A slit sleeve on a gauge grips the 8 mm stem of a dial indicator when it is squeezed from outside. This piece does the squeezing.

- The sleeve has four fingers. The land to be squeezed is 11.48 mm in diameter and 5.1 mm long, and ends at a lip of 11.9 mm.
- The lip tapers to 10.9 mm at the sleeve's end, from which this piece goes on. The fingers can flex 0.2 mm inward.
- Behind the land a 10.8 mm waist runs to a shoulder, 10.6 mm from the lip. The piece must stay between the two when loose.
- A thumb screw closes it: M4, 14 mm under the head, threaded over its last 11 mm.
- Closing needed: about 0.1 mm on the diameter.
- Fingers only, no tools; coolant about.
- Quantity: 1,500 a year.

A ring with one slit and two ears turns a screw's pull into an even squeeze. It is 10 mm wide, so it sits between shoulder and lip with 0.6 mm to spare. The 11.5 mm H7 bore slides over the land but not over the 11.9 mm lip, except when the fingers flex as it is pushed on.

The crown opposite the slit is only 1.25 mm thick, so it bends and the screw's force goes into the fingers. That bending asks for a tough steel, 42CrMo4, milled, tumbled and nickel-plated.

The screw crosses 13 mm from the bore's axis, through ears rounded to 10 mm. One ear is tapped M4 over 6.5 mm and the other drilled 4.5 mm, so the screw draws them together. The ears swing about the crown, so closing the 1 mm slit at their ends closes the bore by about 0.2 mm across its middle. That is twice the 0.1 mm needed, and the ears meet before the fingers can be bent far.

CAD program (CadQuery, mm):

```python
"""Clamp collar."""

import cadquery as cq

COLLAR_D = 14
COLLAR_W = 10
COLLAR_DROP = 13
COLLAR_BORE, COLLAR_SLIT = 11.5, 1  # with no stem in the sleeve, the ears meet while its fingers are still elastic
THUMB_M = 4
THUMB_HOLE = 4.5

screw = cq.Workplane("XZ", origin=(-COLLAR_DROP, 0, COLLAR_W / 2))

collar = (
    cq.Workplane("XY")
    .moveTo(0, -COLLAR_D / 2)
    .threePointArc((COLLAR_D / 2, 0), (0, COLLAR_D / 2))
    .lineTo(-COLLAR_DROP, COLLAR_D / 2)
    .lineTo(-COLLAR_DROP, -COLLAR_D / 2)
    .close()
    .extrude(COLLAR_W)
    .union(screw.circle(COLLAR_W / 2).extrude(COLLAR_D / 2, both=True))
)
collar = collar.cut(cq.Workplane("XY").circle(COLLAR_BORE / 2).extrude(COLLAR_W))
collar = collar.cut(
    cq.Workplane("XY", origin=(-2 * COLLAR_DROP, 0, 0))
    .box(2 * COLLAR_DROP, COLLAR_SLIT, COLLAR_W, centered=(False, True, False))
)
collar = collar.cut(screw.circle(THUMB_M / 2).extrude(-COLLAR_D))
collar = collar.cut(screw.circle(THUMB_HOLE / 2).extrude(COLLAR_D))

result = collar
```
